The side panels of our robot come off by hand: magnets hold them against the chassis, but magnets slide. I need something on the panel's back that carries its weight and puts it in the same place each time.

The panel is 3 mm ABS and weighs 0.3 kg; no fixing may show on its face. Its back is 2 mm from two steel flanges 3 mm thick, one at the front and one at the rear. Each flange has one slot, 12.4 mm high and 13.4 mm long, with at least 10 mm free behind. A knock may push the panel down with 50 N. Two panels with two slots each make 400 pieces a year.

A plain round peg glued to the panel's back is enough, and nothing shows outside. I make it of ABS like the panel, so one adhesive suits both faces, and turn it from rod.

At 12 mm across it has 0.4 mm of play in the slot's height, which sets the panel's level. The 1.4 mm left lengthwise takes up the error between the two slots.

It is 8 mm long: 2 mm to cross the gap, 3 mm through the flange and 3 mm beyond. A 1.5 mm chamfer on the tip finds the slot when nobody can see it, and a full-width part still lies in the whole thickness of the flange. If one peg takes the entire 50 N at the flange's middle, 3.5 mm from the panel, its root bends to 50 × 3.5/170 = 1 MPa, and the glue has 113 mm² to hold it.

The part in OpenSCAD (millimetres):

```openscad
// Panel peg. Glued to the panel's back, z = 0.

$fn = 96;

peg = [12, 8, 1.5];  // diameter, length, lead

d = peg[0];
length = peg[1];
lead = peg[2];

rotate_extrude()
    polygon([
        [0, 0],
        [d / 2, 0],
        [d / 2, length - lead],
        [d / 2 - lead, length],
        [0, length]
    ]);
```
